Three ultrasonic range sensors look forward through the front panel of an outdoor rover. Each needs a mount that fills its panel hole and can be fitted or removed with the panel in place.

- Sensor: threaded M18 × 1 over its whole length of 25.5 mm, held from behind by an M18 lock nut 4 mm thick. Its face must not stand proud of the mount.
- Panel: 2.5 mm powder-coated sheet with a 25.3 mm hole. Its top edge is 20 mm above the hole's centre. A 5 mm frame is welded on there, flush with the sheet's front, and its upper front edge is rounded to 4 mm.
- An M25 × 1.5 plastic lock nut, 30 mm across flats and 4 mm thick, is available for the rear.
- Rain and grit reach the front. The only loads are the sensor's 12 g and knocks.
- Quantity: 15 a year.

A round mount with threads inside and out is a lathe job, so I turn it from 6061-T6 bar, which stands the weather bare.

The M18 × 1 thread runs through the full 15 mm length. The sensor can be screwed in until its face lies below the front, then locked from behind.

A 42 mm flange, 3 mm thick, covers the 25.3 mm hole by 8 mm all round. It reaches 21 mm up, so it laps 1 mm over the weld between sheet and frame and ends where the frame's rounding begins. The weld must be ground flush there before painting, or the flange won't lie flat. Its front edge has a 1.2 mm chamfer.

Behind the flange, a relief 22.8 mm across and 2.5 mm long gives the M25 threading tool room to run out. It is as long as the panel is thick, so the nut can run right up to the sheet. A wall of 2.4 mm remains between the relief and the sensor's thread. The relief doesn't centre the mount in its hole, so the fitter lines it up before tightening the nut.

Fitted dry, the mount would let rain creep in behind the flange and along the sensor's parallel thread. So the fitter lays a thin bead of neutral-cure silicone all round the back of the flange, and winds PTFE tape on the front turns of the sensor's thread, clear of its lock nut. Both still let the mount and the sensor come out again.

The part in CadQuery (millimetres):

```python
"""Sonar bezel. Tapped M18 x 1 for the sonar; M25 x 1.5 for its nut.
Fitted with silicone behind the flange and PTFE tape on the sonar's thread."""

import cadquery as cq

SONAR_D = 42
BEZEL_T = 3
BEZEL_L = 12
BEZEL_THREAD = 25

r = BEZEL_THREAD / 2
bezel = (
    cq.Workplane("XZ")
    .polyline([
        (9, -BEZEL_L),
        (r - 1.2, -BEZEL_L),
        (r, -BEZEL_L + 1.2),
        (r, -2.5),
        (r - 1.1, -2.5),
        (r - 1.1, 0),
        (SONAR_D / 2, 0),
        (SONAR_D / 2, BEZEL_T - 1.2),
        (SONAR_D / 2 - 1.2, BEZEL_T),
        (9, BEZEL_T),
    ])
    .close()
    .revolve(360, (0, 0), (0, 1))
)

result = bezel
```
